- Holds a soft inner socket down in a prosthetic leg's outer socket; in swing the leg hangs from it.
- Datum: top face of the metal plate under the inner socket.
- Plate: an M6 thread on the axis, 16 mm deep.
- Inner socket's floor: LDPE, 2.5 mm thick, with an 8.2 mm hole, flat for at least 45 mm across.
- The hole must be airtight, with a 9.5 × 1 mm O-ring on the floor.
- A silicone liner with the wearer's thigh rests on top: no sharp edges, and no more than 3 mm above the floor.
- Reached only from above, down a socket up to 270 mm deep.
- Load: a leg of up to 3.7 kg, swung at every step. Sweat.
- 3,000 a year.

LDPE creeps, so a small screw head would pull into it. This piece is a screw with a 36 mm head, which spreads the leg's pull over the floor. It is turned in one piece from 7075 and anodised against sweat.

Under the head is an 8 mm neck, 2.5 mm long, as long as the floor is thick. It lands on the metal plate, so tightening can't crush the plastic. The M6 stem reaches 9 mm further, with a relief below the neck so that it seats fully. Thread lock on the stem keeps the swinging leg from working it loose.

A ring groove in the head's underside, 0.75 mm deep, squeezes the 1 mm O-ring by a quarter against the floor. Pressed straight down, the ring isn't dragged over the edge of the hole.

The head is 2.5 mm thick and slopes to 0.8 mm at its rim, to let the liner lie over it smoothly. Left plain, the rim's upper edge, a corner of 101°, and the hexagon's mouth would be sharp, which the liner doesn't allow. So the rim's edge is rounded to 0.5 mm, and a countersink chamfers the mouth by 0.2 mm at the hexagon's corners. A 3 mm hexagon takes a long key from above.

CAD program (CadQuery, mm):

```python
"""Socket keeper. Clamps the inner socket's floor to the socket plate: in swing the leg hangs from it. Its O-ring is pressed straight down onto that floor.
Origin on the axis at the head's underside, 2.5 mm above the plate's top face; z points up."""

import math
import cadquery as cq


def tan(degrees):
    return math.tan(math.radians(degrees))


UP = (0, 0, 1)
DOWN = (0, 0, -1)
INNER_WALL = 2.5
KEEPER_D, KEEPER_T, KEEPER_M, KEEPER_L, KEEPER_HEX, KEEPER_NECK = 36, 2.5, 6, 9, 3, 8
KEEPER_GLAND = (9.5, 12.5, 0.75)
KEEPER_RIM_R, KEEPER_MOUTH = 0.5, 0.2  # no sharp edges under the liner: radius of the rim, chamfer at the hexagon's corners
KEEPER_EDGE = 0.8  # height of the rim
KEEPER_RELIEF = (KEEPER_M - 1.3, -INNER_WALL - 1.5, -INNER_WALL)


def rod(d, z0, z1):
    return cq.Workplane("XY", origin=(0, 0, z0)).circle(d / 2).extrude(z1 - z0)


def cone(z, way, d0, d1, length):
    return cq.Workplane(obj=cq.Solid.makeCone(d0 / 2, d1 / 2, length, cq.Vector(0, 0, z), cq.Vector(*way)))


def tube(outer, inner, z0, z1):
    return cq.Workplane("XY", origin=(0, 0, z0)).circle(outer / 2).circle(inner / 2).extrude(z1 - z0)


def key_socket(af, z):
    """A broached hexagon, as deep as it is wide, and its pilot hole."""
    d, bottom = af + 0.05, z - af - 0.5
    pilot = rod(d, bottom, z).union(cone(bottom, DOWN, d, 0, d / 2 / tan(140 / 2)))
    return pilot.union(cq.Workplane("XY", origin=(0, 0, z)).polygon(6, 2 * af / math.sqrt(3)).extrude(-af))


head = (
    rod(KEEPER_D, 0, KEEPER_EDGE)
    .union(cone(KEEPER_EDGE, UP, KEEPER_D, KEEPER_D / 2, KEEPER_T - KEEPER_EDGE))
    .edges(cq.selectors.NearestToPointSelector((0, 0, KEEPER_EDGE)))
    .fillet(KEEPER_RIM_R)  # the rim's upper edge
)
neck = rod(KEEPER_NECK, -INNER_WALL, 0)
thread = rod(KEEPER_M, -INNER_WALL - KEEPER_L, -INNER_WALL).faces("<Z").chamfer(0.6)

bore, outside, depth = KEEPER_GLAND
mouth = 2 * (KEEPER_HEX / math.sqrt(3) + KEEPER_MOUTH)

keeper = (
    head.union(neck)
    .union(thread)
    .cut(tube(KEEPER_D, *KEEPER_RELIEF))
    .cut(tube(outside, bore, 0, depth))
    .cut(key_socket(KEEPER_HEX, KEEPER_T))
    .cut(cone(KEEPER_T, DOWN, mouth, 0, mouth / 2))
)

result = keeper
```
